Turned by a hand knob, this part locks a removable dosing head in its seat and draws it down, against a piston that can lift it with 240 N. Distances count forward from the head's axis: a steel bush in the head opens at 15 mm with a 60 degree cone, 7 mm across at its mouth, whose axis lies 0.3 mm above this part's; an aluminium block is threaded M8 from 16 to 28 mm; and the knob's hub begins at 30 mm and takes 12 mm of this part, bonded in. Cleaning staff work it with wet hands, and 300 are made a year.

The bush sits 0.3 mm high, so a cone pushed into it bears on its lower flank and drives the head down. With 60 degrees included, a lift of 240 N asks 240 × tan 30° = 139 N along the stud before friction, which a hand-tight M8 thread holds.

The cone's root is 6.4 mm across, smaller than the 7 mm mouth by twice the offset. It can therefore sink in to its root while the head comes fully down on its seat. The cone is 3.5 mm long and ends blunt, at about 2.4 mm.

Behind it a plain neck of 1.5 mm keeps the thread out of the bush. The M8 thread then runs to the end, 27 mm from the cone's root, and serves both the block and the bond in the knob. I turn it from stainless steel 303 bar in one chucking and part it off; it stands up to wet hands and rinsing.

The model, in OpenSCAD:

```openscad
// Lock stud. z counts forward, toward the knob, from the cone's root, which lies 15 mm from the head's axis when locked.

$fn = 96;

RISER_Y = 150;
HEAD_Y = 192;
LOCK_HUB_L = 13;
LOCK_THREAD = 8;
LOCK_BUSH_Y = -15;
LOCK_MOUTH = 7;
LOCK_CONE = 60;
LOCK_DRAW = 0.3;  // the bush lies so far above the stud, whose cone therefore draws the head down on its seat
LOCK_STUD_IN = 12;

LOCK_KNOB_Y = RISER_Y - HEAD_Y - 1;
LOCK_STUD_L = LOCK_BUSH_Y - (LOCK_KNOB_Y + LOCK_HUB_L - LOCK_STUD_IN);
LOCK_NECK = 1.5;
LOCK_POINT = 3.5;

root = LOCK_MOUTH - 2 * LOCK_DRAW;

// Revolves an outline of [diameter, z] about the z axis.
module turned(points) {
    rotate_extrude()
        polygon([for (p = points) [p[0] / 2, p[1]]]);
}

turned([
    [0, -LOCK_POINT],
    [root - 2 * LOCK_POINT * tan(LOCK_CONE / 2), -LOCK_POINT],
    [root, 0],
    [root, LOCK_NECK],
    [LOCK_THREAD, LOCK_NECK + (LOCK_THREAD - root) / 2],
    [LOCK_THREAD, LOCK_STUD_L],
    [0, LOCK_STUD_L]
]);
```
